- Gives grip to the driven wheel of a light toy car on hard floors and short carpet.
- Datum: the wheel's middle plane, on its axis.
- Wheel rim, in ABS: 44 mm outside, from 4 mm inboard to 4.5 mm outboard. Inboard it is open, with a bore of 41.6.
- Outboard, the wheel's face stands up from the rim's side at a diameter of 40.6.
- Rolling diameter 50; the car's side wall stands 9.4 mm inboard.
- Load: 0.42 N of weight and up to 18 mN m from a stalled motor. It should slip at around 7 mN m.
- Cats bite and claw at it, and it must not come off.
- 200,000 a year, two per car.

Grip and claws settle this part. A soft TPE gives the friction, and moulding it straight over the rim bonds it there. A separate stretched ring could be hooked off by a claw.

The section is a C that wraps the rim. Outboard it fills the rim's side up to the 40.6 mm step. Inboard it closes round the open edge down to 39.6 mm, which is 1 mm inside the rim's bore. The tyre is therefore held by its shape as well as by the bond, and the soft lip can strip off the core.

Over the rim there is 2.9 mm of rubber under a rounded tread, an ellipse 12.4 mm wide. The round tread touches a hard floor on a narrow band, so it scrubs little when the car spins on the spot. The mould parts round the middle of the tread, where a seam 0.1 mm high brings the diameter to 50. Both side edges are rounded by 0.5 mm.

CAD program (CadQuery, mm):

```python
"""Tyre. A C-section that is moulded over the wheel's rim; the mould's seam runs round its tread."""

import cadquery as cq

WHEEL_D = 50
WHEEL_W = 12.4
TREAD_H = 5.5
TYRE_FACE_D, TYRE_LIP_D = 40.6, 39.6
RIM_D = 44
RIM_FROM = -4
RIM_TO = 4.5
FIELD_Z = 5.6
TREAD_SEAM_W, TREAD_SEAM_H = 0.4, 0.1


def rim_profile():
    """The seat of the tyre, as (radius, z) from the face round to the open side."""
    r = RIM_D / 2
    return [(TYRE_FACE_D / 2, RIM_TO), (r - 0.9, RIM_TO), (r - 0.1, RIM_TO - 0.8), (r, 0), (r - 0.1, RIM_FROM + 0.4), (r - 0.5, RIM_FROM)]


section = (
    cq.Sketch()
    .push([(WHEEL_D / 2 - TREAD_H, 0)])
    .ellipse(TREAD_H - TREAD_SEAM_H, WHEEL_W / 2)
    .reset()
    .push([(WHEEL_D / 2 - TREAD_SEAM_W / 2, 0)])
    .circle(TREAD_SEAM_W / 2)
    .reset()
    .polygon(
        [
            (0, WHEEL_W),
            (0, -WHEEL_W),
            (TYRE_LIP_D / 2, -WHEEL_W),
            (TYRE_LIP_D / 2, RIM_FROM),
            *rim_profile()[::-1],
            (TYRE_FACE_D / 2, WHEEL_W),
            (0, WHEEL_W),
        ],
        mode="s",
    )
    .clean()
)

tyre = (
    cq.Workplane("XZ")
    .placeSketch(section)
    .revolve(360, (0, 0, 0), (0, 1, 0))
    .edges("%CIRCLE")
    .filter(lambda e: abs(e.Center().z) > FIELD_Z)
    .fillet(0.5)
)

result = tyre
```
